Design the ring that finishes the outer end of a printed ABS drive wheel on a small tracked robot. The wheel offers a round seat 21.3 mm in diameter and 2 mm long, ending at a flat shoulder that reaches out to 27 mm. A rubber track runs on the wheel with its inner face at 27 mm diameter, and its edge overlaps the first 1 mm beyond the shoulder. The ring carries no drive torque, only the light pressure of that belt edge, at up to 150 rpm on dusty indoor floors. Two are needed a year.

Since the belt's edge lies partly on this ring, its outside must continue the wheel's surface: 27 mm, neither proud nor low. Its width is 2 mm, which fills the seat and ends flush with the wheel.

I turn it from aluminium tube and part it off. Metal gives a clean, hard edge where printed plastic would be rough under the rubber.

A press fit would depend on a printed diameter and would stress the ABS. The bore is therefore 21.6 mm, leaving 0.15 mm all round for glue. The shoulder sets the ring square while the glue cures, but doesn't centre it: left alone, it could sit 0.15 mm proud on one side and as much low on the other. Before the glue sets, I bring it level with the wheel's 27 mm surface, using a short straightedge laid across both between the wheel's teeth, at three places round the ring. A 0.5 mm chamfer on the side that goes on first helps it start and leaves room for surplus glue.

CAD program (FreeCAD, mm):

```python
"""Sprocket rim."""

import FreeCAD as App
import Part
from FreeCAD import Vector

RIM_W = 2
RIM_LEAD_IN = 0.5
SPROCKET_D = 27
SPROCKET_RIM_T = 2.7


def rim_bore(d, wall):
    """The bore from the side that goes on first, as (radius, z)."""
    r = d / 2 - wall
    return [(r + RIM_LEAD_IN, 0), (r, RIM_LEAD_IN), (r, RIM_W)]


d = SPROCKET_D
wall = SPROCKET_RIM_T

points = [(d / 2, 0), (d / 2, RIM_W), *reversed(rim_bore(d, wall))]
profile = Part.makePolygon([Vector(r, 0, z) for r, z in points + points[:1]])
ring = Part.Face(profile).revolve(Vector(0, 0, 0), Vector(0, 0, 1), 360)

result = ring
Part.show(result)
```
